A safety pawl works through a slot in the back of a lift post. The post's wall is only 8 mm thick, and needs a seat for the lock.

Heights count from the pawl pin's axis, which is 45 mm behind the wall; widths count from the slot's middle. The slot is 30 mm wide and runs from 18 to 124 mm. Two 15 mm lugs carry the pin. Their inner faces are 76 mm apart, and they stand from -32 to 70 mm.

With a carriage parked, the pin takes 36 kN down, and the pawl's 25 mm wide tail presses on the wall with 15 kN between 132 and 160 mm. When released, the pawl's toe touches at about -14 mm. A cover encloses it all: 121 mm wide inside, from -47 to 255 mm. Make 1,200 a year.

The lugs would pull on a thin wall close to a slot, so a doubling plate spreads their load and gives the pawl's tail a firm stop. It is 10 mm S355, 116 mm wide, from 40 mm below the pin to 185 mm above.

The width leaves 5 mm outside each lug for its weld, and 2.5 mm to the cover on each side. The upper end passes well above the tail, whose 15 kN on 25 x 28 mm is 21 MPa. The lower end backs the toe.

The slot repeats the post's, 30 x 106 mm with 4 mm corner radii. It ends 8 mm below the tail's contact. The plate stays flat, so laser cutting is the only shaping. It is welded to the post and powder-coated with it.

CAD program (CadQuery, mm):

```python
"""Lock plate."""

import cadquery as cq

LOCK_PLATE_T = 10
PAWL_SLOT = (30, 18, 124)

width, low, high = PAWL_SLOT

plate = (
    cq.Workplane("XY")
    .box(116, 225, LOCK_PLATE_T, centered=(True, True, False))
    .translate((0, 72.5, 0))
    .edges("|Z")
    .fillet(3)
)

slot = (
    cq.Workplane("XY")
    .center(0, (low + high) / 2)
    .rect(width, high - low)
    .extrude(LOCK_PLATE_T)
    .edges("|Z")
    .fillet(4)
)

result = plate.cut(slot)
```
